- Flap over a servo drive's display and keys. The red digits must be readable with it shut; the keys must be covered.
- Datum: the drive's front left bottom corner; x right, y back, z up, mm.
- The drive is 60 wide and 183 high. Its front face is at y 0, but above z 140.3 it is set back to y 2.5.
- Hinge: two cones on the housing at y −0.8, z 180.5. They point outward from x 1.7 and 58.3, 2.5 across at the base, 1 long.
- Latch: like-shaped nibs, 0.7 long, at z 147 on springy leaves.
- Key tips reach y 1.0; hinge lugs reach y −2.3.
- It opens by hand to a little past 180° and must come off unbroken when forced.
- Indoor cabinet, 50,000 a year.

Digits have to show through while the rest stays hidden, so the lid is smoked polycarbonate from a polished mould. PC also bends far enough to snap over the cones.

It is a shallow tray 60 mm wide and 42.5 high, with 1.5 mm walls and an open top. The front stands 4 mm proud, which puts its inner face at y −2.5, just clear of the lugs and well ahead of the keys. The lower edge is chamfered.

Each cheek has two 2.2 mm holes on a line 0.8 mm ahead of the drive's face: one for the hinge, one for the latch. The cheeks' draft leaves 0.16 mm between lug and cheek at the hinge, and the cone measures 2.24 mm where it enters. So the hole's rim rides on the cone's slope, which springs each cheek out by 0.02 mm, and the lid turns with a light rub and no play. The cones' slopes spread the cheeks when the lid is forced, and it pops off whole.

The cheeks' top corners are rounded to 2.5 mm, the pivot's distance from the top, so they can swing over.

The model, in build123d:

```python
"""Display lid."""

import functools
from build123d import *

WIDTH = 60
HEIGHT = 183
GAP = 0.2
LID_ROOT_R = 0.5
LID_FROM, LID_PROUD, LID_T, BEZEL_Y, LID_PIVOT = 140.5, 4, 1.5, 2.5, (-0.8, 180.5)
DETENT_AT = (LID_PIVOT[0], 147)
PIVOT_HOLE = 2.2


def side_plane(x):
    """Seen from the right: sketch x is the drive's y, sketch y its z."""
    return Plane.YZ.offset(x)


def front_plane(y):
    """Seen from the front: sketch x is the drive's x, sketch y its z."""
    return Plane.XZ.offset(-y)


LID_RADIUS = HEIGHT - LID_PIVOT[1]
LID_BACK = BEZEL_Y - GAP


def lid_room():
    with BuildPart() as room:
        with BuildSketch(side_plane(LID_T)):
            Polygon((LID_T - LID_PROUD, HEIGHT + 1), (LID_T - LID_PROUD, LID_FROM + 3.2), (-0.4, LID_FROM + LID_T + 0.05), (LID_BACK, LID_FROM + LID_T), (LID_BACK, HEIGHT + 1), align=None)
        extrude(amount=WIDTH - 2 * LID_T)
        with BuildSketch(front_plane(LID_BACK)):  # draft of the cheeks
            with Locations((WIDTH / 2, HEIGHT)):
                Rectangle(WIDTH - 2 * LID_T, HEIGHT)
        extrude(amount=LID_PROUD + LID_BACK, taper=0.8, mode=Mode.INTERSECT)
        fillet([e for e in room.edges() if e.center().Y < LID_BACK - 0.1 and e.center().Z < HEIGHT], LID_ROOT_R)
    return room.part


@functools.cache
def make_display_lid():
    with BuildPart() as lid:
        with BuildSketch(side_plane(0)) as profile:
            Polygon((-LID_PROUD, HEIGHT), (-LID_PROUD, LID_FROM + 2.5), (-1, LID_FROM + 0.05), (LID_BACK, LID_FROM), (LID_BACK, HEIGHT), align=None)
            fillet(profile.vertices().group_by(Axis.Y)[-1], LID_RADIUS)
        extrude(amount=WIDTH)
        add(lid_room(), mode=Mode.SUBTRACT)
        with Locations(*[Plane((WIDTH / 2, *at), z_dir=(1, 0, 0)) for at in (LID_PIVOT, DETENT_AT)]):
            Cylinder(PIVOT_HOLE / 2, WIDTH, mode=Mode.SUBTRACT)
    return lid.part


result = make_display_lid()
```
